A lid is wanted for a fibre splice tray, to keep loops and splices in. Origin: the tray's centre stud, at rim level; x along the tray.

The tray is 155 long and 92 wide, narrowing to 82 at the ends, with 45-degree steps beside a middle part 97 long. The stud, M4, rises 22 above the rim and takes a thumb nut. Splice holders reach to 0.2 below the rim.

The rim has 4.6 mm through holes, 1.5 deep and open below, at x ±30, y ±38 and at x ±71.5, y ±5. At each end a central slot, 3.4 wide, runs from x 71.2 to 73.6. Its outer face is a ledge whose underside is 6 below the rim; the tray's bottom is 8 below.

The lid must hold before the nut is on. It lifts over the stud under a roof 30 above the rim. Leave room for a label. 4,000 a year.

The lid follows the tray's outline as a flat ABS plate 1.5 mm thick. That is thin enough to lift over the stud and come out under the roof.

Eight hollow pegs, 4 mm in diameter and 2 long, drop into the rim's holes and fix its position. They stand clear of the splice holders, over which the underside is flat.

To hold before the nut is fitted, a lug at each end goes down the slot. It is 1.2 thick, and its 0.4 mm barb snaps under the ledge with 0.3 of overlap. Bending it that far strains it about 1.5 x 1.2 x 0.3/6² = 1.5 %, acceptable for the occasional opening.

A vent above each barb lets a post of the mould form it, so the tool opens with a straight pull and needs no slides. The stud passes a 4.5 mm hole. The label lies in a recess 67 x 15 and 0.2 deep, where its edges are not rubbed up.

The part in CadQuery (millimetres):

```python
"""Cassette cover."""

import cadquery as cq

DRAFT = 1
TRAY_L, TRAY_W, TRAY_END_W, TRAY_WIDE_L, TRAY_H = 155, 92, 82, 97, 8
TRAY_FLOOR = 2
FINGER_X = 30
PEG_Y, END_PEGS = 38, (143, 10)
PEG_D = 4
PEG_H = 2
PEGS = [(x, y) for x in (-FINGER_X, FINGER_X) for y in (-PEG_Y, PEG_Y)]
PEGS += [(x * END_PEGS[0] / 2, y * END_PEGS[1] / 2) for x in (-1, 1) for y in (-1, 1)]
COVER_T, COVER_HOLE, COVER_VENT, VENT_X, END_VENT_X = 1.5, 4.5, 2, 40, 74.5
LABEL, LABEL_Y, LABEL_DEPTH = (67, 15), -23, 0.2
LUG_T = 1.2
LUG_W = 3
LUG_L = 7.6
LUG_BARB = 0.4
LUG_X = END_VENT_X - COVER_VENT / 2


def tray_outline():
    step = (TRAY_W - TRAY_END_W) / 2
    x_end, x_wide = TRAY_L / 2, TRAY_WIDE_L / 2
    y_end, y_wide = TRAY_END_W / 2, TRAY_W / 2
    upper = [(x_end, y_end), (x_wide + step, y_end), (x_wide, y_wide),
             (-x_wide, y_wide), (-x_wide - step, y_end), (-x_end, y_end)]
    lower = [(-x, -y) for x, y in upper]
    return cq.Workplane("XY").polyline(upper + lower).close()


cover = tray_outline().extrude(COVER_T, taper=DRAFT)

# hollow pegs enter the rim's holes
pegs = cq.Workplane("XY").pushPoints(PEGS).circle(PEG_D / 2).extrude(-PEG_H)
vents = [(x, y) for x in (-VENT_X, VENT_X) for y in (-PEG_Y, PEG_Y)]
holes = (
    cq.Workplane("XY")
    .circle(COVER_HOLE / 2)
    .pushPoints(PEGS + vents)
    .circle(COVER_VENT / 2)
    .pushPoints([(-END_VENT_X, 0), (END_VENT_X, 0)])
    .rect(COVER_VENT, 2 * COVER_VENT)
    .extrude(PEG_H, both=True)
)
cover = cover.union(pegs).cut(holes)

# snap lugs
catch = TRAY_FLOOR - TRAY_H
lugs = (
    cq.Workplane("XZ")
    .polyline([(LUG_X, 0), (LUG_X - LUG_T, 0), (LUG_X - LUG_T, -LUG_L), (LUG_X - 0.2, -LUG_L),
               (LUG_X + LUG_BARB, catch - 0.6), (LUG_X + LUG_BARB, catch - 0.4), (LUG_X, catch)])
    .close()
    .extrude(LUG_W / 2, both=True)
    .mirror("YZ", union=True)
)
cover = cover.union(lugs)

label = (
    cq.Workplane("XY", origin=(0, LABEL_Y, COVER_T))
    .rect(*LABEL)
    .extrude(-LABEL_DEPTH)
)
result = cover.cut(label)
```
